- Holds a small gearmotor down on a flat deck in a robot car.
- Datum: deck surface under the motor's axis, at the output face; distances run back from that face, mm.
- Motor: 12 wide, 10 high (gearbox as low as 9.85), 24 long to its inner end. The gearbox is the first 9.
- Between two gearbox plates, 5.6 to 8.2 back, is an open gap. A gear there, highest at 3 to one side of the axis, comes within 0.7 of the top.
- M2 screws come up through the deck 8 back, 9.8 to each side of the axis. Their lock nuts, 4 across flats, must not turn.
- Worst load: 5.1 up at the wheel, in newtons, 11 ahead of the face; torque 0.049 N·m.
- Room: 14.6 to each side of the axis.
- The tool may have no side slides.
- 6,000 a year.

The motor has no feet, so a saddle presses it onto the deck. Levering about the motor's inner end, the wheel load asks for 5.1 x 35 / 16 = 11 N of hold, and the stall torque for about 5 N more. PA6 is tough and springy enough to stay tight, and 6,000 a year pays for a mould.

The roof is 9.6 mm above the feet, over a 10 mm motor. The feet therefore start 0.4 mm off the deck, and the screws draw them down. With the thinnest gearbox 0.25 mm of that remains. The walls are 1.4 mm, and the channel is 12.2 mm wide at the roof.

A rib 2.4 mm wide and 0.6 mm deep drops into the gap between the plates and stops the motor sliding along its axis. It is about 7 mm long and stops 2.2 mm short of the gear's highest point.

The ears are 3.2 mm thick, with hexagonal pockets 4.15 mm across flats that hold the nuts. The saddle's ends lean 3°, because the mould halves shut on each other there.

CAD program (build123d, mm):

```python
"""Motor clamp. A saddle over the gearmotor, which runs along x. Its feet start a little off the deck: the screws draw them down, and it springs tight.
The origin is midway between the screws, level with the undersides of the feet and 8 mm back from the motor's output face. The shaft points to +x, and the high gear lies toward +y."""

import math
from build123d import *

M2_HOLE = 2.2
TYRE_W = 19
TRACK = 88
DRAFT, ROOT_R = 1, 0.5  # draft in degrees; radius of the inner corners
MOTOR_W = 12
MOTOR_H = 10
GEARBOX_L = 9
PLATE_T = 0.8
MID_PLATE_Z = -5.6
TYRE_CLEAR = 1.5
MOTOR_FACE_X = (TRACK - TYRE_W) / 2 - TYRE_CLEAR
CLAMP_X, CLAMP_L, CLAMP_WALL, CLAMP_PLAY = 25, 12, 1.4, 0.2
CLAMP_DRAW = 0.4  # it still squeezes the thinnest gearbox when the nylon has swollen
CLAMP_END_DRAFT = 3  # the mould's halves shut on each other in line with its ends
CLAMP_SCREW_Y, EAR_D, EAR_T, NUT_POCKET_AF, NUT_POCKET_DEPTH = 9.8, 7.2, 3.2, 4.15, 1.4
CLAMP_ROOF, KEY_W, KEY_L, KEY_H = MOTOR_H - CLAMP_DRAW, 2.4, 7, 0.6
UP = (Align.CENTER, Align.CENTER, Align.MIN)
LEAN = math.tan(math.radians(DRAFT))


def clamp_channel():
    """The room for the gearmotor under the clamp, seen along the motor."""
    with BuildSketch(Plane.YZ) as channel:
        Trapezoid(MOTOR_W + CLAMP_PLAY + 2 * CLAMP_ROOF * LEAN, CLAMP_ROOF, 90 - DRAFT, align=(Align.CENTER, Align.MIN))
        fillet(channel.vertices().group_by(Axis.Y)[-1], ROOT_R)
    return channel.sketch


def clamp_side():
    """The clamp's saddle, seen across the motor."""
    with BuildSketch(Plane.XZ) as side:
        Trapezoid(CLAMP_L, CLAMP_ROOF + CLAMP_WALL, 90 - CLAMP_END_DRAFT, align=(Align.CENTER, Align.MIN))
    return side.sketch


key_x = MOTOR_FACE_X + (MID_PLATE_Z - GEARBOX_L + PLATE_T) / 2 - CLAMP_X
with BuildPart() as clamp:
    with BuildSketch():
        Rectangle(CLAMP_L, MOTOR_W + CLAMP_PLAY + 2 * (CLAMP_WALL + CLAMP_ROOF * LEAN))
    extrude(amount=CLAMP_ROOF + CLAMP_WALL, taper=DRAFT)
    extrude(clamp_side(), MOTOR_W, both=True, mode=Mode.INTERSECT)
    fillet(clamp.edges().group_by(Axis.Z)[-1].filter_by(Axis.X), 0.8)
    with BuildSketch():
        SlotCenterToCenter(2 * CLAMP_SCREW_Y, EAR_D, rotation=90)
    extrude(amount=EAR_T, taper=DRAFT)
    fillet([edge for edge in clamp.edges().filter_by(Axis.X) if math.isclose(edge.center().Z, EAR_T)], ROOT_R)
    extrude(clamp_channel(), CLAMP_L, both=True, mode=Mode.SUBTRACT)
    with Locations((key_x, -MOTOR_W / 2 - CLAMP_PLAY, CLAMP_ROOF)):  # drops between two gearbox plates, and ends short of the first gear
        Box(KEY_W, KEY_L, KEY_H, align=(Align.CENTER, Align.MIN, Align.MAX))
    with BuildSketch(Plane.XY.offset(EAR_T - NUT_POCKET_DEPTH)):
        with GridLocations(0, 2 * CLAMP_SCREW_Y, 1, 2):
            RegularPolygon(NUT_POCKET_AF / 2, 6, major_radius=False)  # for an M2 lock nut
    extrude(amount=NUT_POCKET_DEPTH + ROOT_R, mode=Mode.SUBTRACT)
    with GridLocations(0, 2 * CLAMP_SCREW_Y, 1, 2):
        Cylinder(M2_HOLE / 2, EAR_T, align=UP, mode=Mode.SUBTRACT)

result = clamp.part
```
